A robot's front bumper slides back when it touches something. Design the cross member that ties its two guide rods together and takes the bumper's push.

- Datum: the plane of the rods' front ends, and their centre height.
- The rods are 12 mm thick, 85 mm to each side of the middle, with an M5 thread in each end.
- The bumper presses on the front at 104 mm to each side, through blocks 26 mm wide, which may overhang. There it is also to be held by an M5 screw from above.
- After 12 mm of travel the back meets two fixed posts, 66 mm from the middle.
- A floor plate lies 15 mm below the rods' centres and a scanner 15 mm above. Two screw heads stand 3 mm high on the plate, 20 mm to each side of the middle and 8 mm in front of the rods' ends.
- The drives may push 330 N through one side against the posts.
- Quantity: 200 a year.

Every interface lies on one straight line, so a straight flat bar does the job: aluminium, 20 mm high and 12 mm deep, sawn to 222 mm and anodised.

The height of 20 mm leaves 5 mm to the floor plate, 2 mm to the screw heads on it, and 5 mm to the scanner. The length puts 7 mm of bar outside the centre of each outer thread, and leaves each block 20 mm of contact.

The worst case is the stop. With 330 N at 104 mm and a post at 66 mm, the bar bends with 330 × 38 = 12.5 N m. Its section of 480 mm³ then sees 26 MPa, a small part of what 6061-T6 bears. At the rod hole the moment is half as large, and the stress is 18 MPa.

Two 5.5 mm holes at 85 mm take the rods' screws. M5 threads run down through the full height at 104 mm, in the middle of the depth, with 3.5 mm of metal before and behind.

CAD program (CadQuery, mm):

```python
"""Bumper carrier. Drawn flat: x across the robot, y up from the rods."""

import cadquery as cq

SIDES = (1, -1)  # left, right
CLEAR = {3: 3.4, 4: 4.5, 5: 5.5, 6: 6.6, 8: 9}  # ISO 273 medium
GUIDE_Y = 85
CARRIER = (222, 20, 12)
PAD_Y = 104


carrier = (
    cq.Workplane("XY")
    .box(*CARRIER, centered=(True, True, False))
    .faces(">Z")
    .workplane()
    .pushPoints([(side * GUIDE_Y, 0) for side in SIDES])
    .hole(CLEAR[5])
)
pad_holes = (
    cq.Workplane("XZ")
    .pushPoints([(side * PAD_Y, CARRIER[2] / 2) for side in SIDES])
    .circle(5 / 2)
    .extrude(CARRIER[1], both=True)
)

result = carrier.cut(pad_holes)
```
